Please design the plate that closes the motor of a robot joint and carries its rear bearing and brake parts. Datum: end face of the motor sleeve, z away from the motor.

- Sleeve: bore 98, outside 116. M3 threads on radius 54: three at 90, 210 and 330° for fixing, three at 30, 150 and 290° for board standoffs that stand on your plate.
- Bearing 30 × 42 × 7, from z −5.2 to 1.8, must float axially under a wave washer 1.2 high (70 N).
- Winding: radius 33 to 48.5, up to z −2.5.
- A turning hub, 33.4 across, reaches the bearing. Its 44 mm flange starts at z 5.0.
- Brake pin, 3.94 across, at radius 44, 180°. It slides; its foot rises to z 1.5, and it then takes 175 N sideways at about z 8.4. Its bracket guides it again from z 9.8 to 13.3, and needs two M3 threads at x −51.7, y ±6.3.

Clean, dry space. 6,000 a year.

Bearing and sleeve must share one axis, so I turn the plate from 6061 with the bearing seat and the 97.99 mm spigot together. The spigot is 2 mm deep and stays 0.5 mm off the winding.

The seat is 42.01 mm, so that the bearing can slide. It ends at z 3.0, which leaves 1.2 mm for the washer, under a lip 1.5 mm thick. The lip's 36 mm bore clears the hub by 1.3 mm all round.

The flange is 4.5 mm thick. That gives the bracket's screws 4.5 mm of thread and leaves 0.5 mm below the turning flange. Six 3.4 mm holes take fixing screws and standoff studs.

The pin runs in a plain 4 mm hole through flange and spigot, 6.5 mm long. With the pin raised, 3 mm of it is still guided here, and the bracket's guide above keeps it from tilting and takes the larger share. Even the whole 175 N / (4 × 3) is about 15 MPa, which bare aluminium bears. No bush is needed.

The part in build123d (millimetres):

```python
"""Large rear plate. z = 0 is the joint's output face; the end face of the motor sleeve, the brief's datum, lies at z = 110."""

import math
from types import SimpleNamespace
from build123d import *

CLEARANCE = {2.5: 2.9, 3: 3.4, 4: 4.5, 5: 5.5, 6: 6.6, 8: 8.5}
LEAD_IN = 0.4
CLOSE_FIT = 0.005  # taken off the spigot's radius, and added to the bearing seat's; each spigot is graded to its sleeve's bore
BAND_T = 2
WEAR_T = 1
SCREW_ANGLES, STANDOFF_ANGLES = (90, 210, 330), (30, 150, 290)  # the third standoff is 20° off an even spacing, to clear parts on the board
REAR_T, REAR_SPIGOT, LIP, BEARING_W, SEAL_W, PRELOAD_H = 4.5, 2, 1.5, 7, 4, 1.2
STANDOFF_H, BOARD_T = 22, 1.6
HUB_WALL = 3
STEADY_W = 4
PIN_D = 4
BRACKET_HOLES = [(7.7, 6.3), (7.7, -6.3)]
RING_Z = 2.5
RING_H = 7
HOLDER_TURN = 40
ANCHOR_SCREW = 5


class Size(SimpleNamespace):
    """One size of joint module. z runs from the output face to the lid, and the side port looks along +x."""

    def __init__(self, **given):
        super().__init__(**given)
        s = self
        s.slope = math.tan(math.radians(s.tilt))
        s.inner_r = s.radius - s.wall
        s.spline_z = s.rim + s.groove
        s.mouth_z = s.spline_z + WEAR_T
        s.race_z = s.spline_z + s.spline_w
        s.plate_z = s.race_z + s.race_w + s.brim
        s.floor_z = s.plate_z + s.plate_t
        s.front_z = s.floor_z - BEARING_W
        s.seal_z = s.front_z - 1 - SEAL_W
        s.stack_z = s.floor_z + 1.5 + s.end_turn
        s.coil_top = s.stack_z + s.stack + s.end_turn
        s.sleeve_z = s.coil_top + 2.5
        s.sleeve_r = s.hole_r + 4
        s.deck_z = s.sleeve_z + REAR_T
        s.rear_z = s.deck_z - LIP - PRELOAD_H - BEARING_W
        s.end_r = s.rear[0] / 2 - 0.5
        s.hub_r = s.end_r + HUB_WALL
        s.tube_r = s.steady[0] / 2
        s.bore_r = s.tube_r + 0.5
        s.pilot_r = s.inner_seal[1] / 2 + 1.5
        s.pilot_z = s.race_z - 2.5
        s.lip_r = s.radius - BAND_T / 2
        s.anchor_r = s.tube_r + ANCHOR_SCREW
        s.board_z = s.deck_z + STANDOFF_H
        s.board_top = s.board_z + BOARD_T
        s.tube_top = s.board_top + RING_Z + RING_H
        s.holder = tuple(Vector(s.holder_r, 0).rotate(Axis.Z, HOLDER_TURN))[:2]
        s.gear_angles = [(k + 0.5) * 360 / s.gear_screws for k in range(s.gear_screws)]
        s.cam_angles = (45, 135, 225, 315)
        s.seat = Pos(0, 0, s.seat_z) * Rot(0, -s.tilt, 0)
        s.port = Plane((s.port_x, 0, s.port_z), x_dir=(0, 0, 1), z_dir=(1, 0, 0)).location


LARGE = Size(
    name="Large", radius=75, port_z=90, port_x=86, blend=(2.6, 3), seat_z=139, tilt=22, rim=4, groove=7,
    top=180, dome=420, apex=36, edge=12, lid_r=65.5, pillars={30: 60, 90: 55, 150: 50, 210: 50, 270: 55, 330: 60},
    wall=5, floor_t=15, ring_t=20, port_r=60, spigot_t=3, seam_d=6, seam_len=16, seam_r=67, twist=9, align_len=16,
    gear=32, gear_r=71, spline_r=55, spline_w=14, flex_r=40.5, race_w=23, roller_r=58, brim=4, plate_t=4,
    gear_d=5, gear_screws=12, mount_r=66, mount_len=40, output_r=50, output_len=40, cam_d=4, cam_r=21.5, cam_len=10,
    stator_r=50, rotor_r=31, stack=34, end_turn=8, hole_r=54, front=(35, 47, BEARING_W), rear=(30, 42, BEARING_W), seal=(38, 48, SEAL_W), snap_ring=True,
    tube_t=1, inner_seal=(20, 26, 4), steady=(20, 27, STEADY_W), key=(3, 1.8), plugs=("Mini-Fit 2x3", "Mini-Fit 2x3"),
    pin_r=44, ring_r=15, board_r=62, board_flat=53, holder_r=31, lead_y=-12, waves=(2, 4, 0.5, 340), clip=(1.5, 33, 3.9, 5.6),
    sockets=dict(port=(46, 0), tube=(-1, 39), motor=(44, -24), brake=(-40, -26)), motor_plug="MR30", amps=13, lead=16,
    rated=265, peak=330, speed=120, motor="3.3 Nm, 9 Nm peak")


def polar(r, angle, z=0):
    return (r * math.cos(math.radians(angle)), r * math.sin(math.radians(angle)), z)


def circle_of(r, angles, z=0):
    return [polar(r, a, z) for a in angles]


def corners(profile):
    """The points (r, z) of a half section; a third number on a corner is its chamfer."""
    points = []
    for k, (r, z, *size) in enumerate(profile):
        for other in (profile[k - 1], profile[(k + 1) % len(profile)]) if size else ():
            step = size[0] / math.dist(other[:2], (r, z))
            points.append((r + (other[0] - r) * step, z + (other[1] - z) * step))
        if not size:
            points.append((r, z))
    return points


def turned(profile):
    with BuildPart() as piece:
        with BuildSketch(Plane.XZ):
            with BuildLine():
                Polyline(corners(profile), close=True)
            make_face()
        revolve(axis=Axis.Z)
    return piece.part


def holed(profile, r, angles, d):
    with BuildPart() as piece:
        add(turned(profile))
        with Locations(*circle_of(r, angles)):
            Cylinder(d / 2, 400, mode=Mode.SUBTRACT)
    return piece.part


def rear_plate_profile(s):
    """The rear bearing floats in its seat, on a wave washer."""
    seat, under, spigot = s.rear[1] / 2 + CLOSE_FIT, s.sleeve_z - REAR_SPIGOT, s.stator_r - 1 - CLOSE_FIT
    boss, lip = s.rear[1] / 2 + 2.5, s.rear[1] / 2 - 3
    return [(seat, s.rear_z, LEAD_IN), (boss, s.rear_z, LEAD_IN), (boss, under), (spigot, under, LEAD_IN), (spigot, s.sleeve_z),
            (s.sleeve_r, s.sleeve_z), (s.sleeve_r, s.deck_z, 0.3), (lip, s.deck_z), (lip, s.deck_z - LIP), (seat, s.deck_z - LIP)]


def bracket_holes(s):
    return [(-s.pin_r - x, y, s.deck_z) for x, y in BRACKET_HOLES]


s = LARGE

with BuildPart() as plate:
    add(holed(rear_plate_profile(s), s.hole_r, SCREW_ANGLES + STANDOFF_ANGLES, CLEARANCE[3]))
    with Locations(*bracket_holes(s)):
        Hole(3 / 2)
    with Locations((-s.pin_r, 0, s.deck_z)):  # the brake pin's lower guide
        Hole(PIN_D / 2)

result = plate.part
```
